- Job: hold two round steel chassis plates of a 70 kg indoor robot parallel and in line.
- Datum: upper face of the lower plate, z = 0. The upper plate's underside lies at z = 64.47 mm.
- Both plates are 9.53 mm thick and have a 10 mm through hole on the spacer's axis. The outer faces of both can be reached with tools.
- Load: two people lift the robot by the lower plate. Two spacers may then carry nearly all of its 700 N, so 350 N each, in compression.
- Room: the nearest plate edge is 14 mm from the axis.
- Dry indoor air, with some damp from mopped floors.
- 720 a year.

The spacer must set a distance and also locate two plates, so each end gets a flat shoulder and a spigot. The shoulders are 64.47 mm apart. The spigots are 9.8 mm in diameter, which leaves 0.2 mm of play in the 10 mm holes, and 4 mm long, so they end inside the plates.

I turn it from 19 mm hexagon bar in free-cutting steel, zinc plated against damp. The hexagon gives a spanner its grip, and its corners reach 11 mm from the axis, inside the 14 mm available. Each end has a blind M6 thread, 17 mm deep, for an M6 x 16 flanged screw through the plate. Its 13.6 mm flange spans the 10 mm hole, into which a plain M6 head would sink.

Strength is no issue. The shoulder bears on 313 − 79 = 234 mm², so 350 N presses with 1.5 MPa. The size comes from the thread, the spigot and a broad seat.

The model, in build123d:

```python
"""Frame spacer."""

import math
from build123d import *

HEAVY = 9.53
CORE = {2: 1.6, 3: 2.5, 4: 3.3, 5: 4.2, 6: 5, 8: 6.8, 10: 8.5, 12: 11}  # tapping drills; M12 is fine
LEAD_IN = 0.5  # chamfer of the spigots' ends
FLOOR_Z = 30
FLOOR_TOP = FLOOR_Z + HEAVY
FRAME_Z = 104
POST_AF, POST_NECK_D = 19, 16  # hexagon bar, across flats; a round core, which lies wholly inside the hexagon and adds nothing to it
SPIGOT_D, SPIGOT_PLAY, SPIGOT_L = 10, 0.2, 4
TAP_DEEP = 17
DRILL_DEEP = 22
SPACER_L = FRAME_Z - FLOOR_TOP
ON_BASE = (Align.CENTER, Align.CENTER, Align.MIN)
HANGING = (Align.CENTER, Align.CENTER, Align.MAX)


def drilled(d, depth):
    """A blind hole from z = 0 downward, with the drill's point."""
    with BuildPart() as hole:
        Cylinder(d / 2, depth, align=HANGING)
        with Locations((0, 0, -depth)):
            Cone(0, d / 2, d / 2 / math.tan(math.radians(59)), align=HANGING)
    return hole.part


def tapped(thread, deep=TAP_DEEP, drill_deep=DRILL_DEEP):
    """A blind thread from z = 0 downward."""
    with BuildPart() as hole:
        Cylinder(thread / 2, deep, align=HANGING)
        add(drilled(CORE[thread], drill_deep))
    return hole.part


length = SPACER_L
hexagon = SPACER_L

with BuildPart() as post:
    with BuildSketch():
        RegularPolygon(POST_AF / 2, 6, major_radius=False)
    extrude(amount=hexagon)
    Cylinder(POST_NECK_D / 2, length, align=ON_BASE)
    with Locations((0, 0, length / 2)):
        Cylinder((SPIGOT_D - SPIGOT_PLAY) / 2, length + 2 * SPIGOT_L)
    chamfer([post.edges().sort_by(Axis.Z)[k] for k in (0, -1)], LEAD_IN)
    with Locations(Pos(0, 0, length + SPIGOT_L), Pos(0, 0, -SPIGOT_L) * Rot(180, 0, 0)):
        add(tapped(6), mode=Mode.SUBTRACT)

result = post.part
```
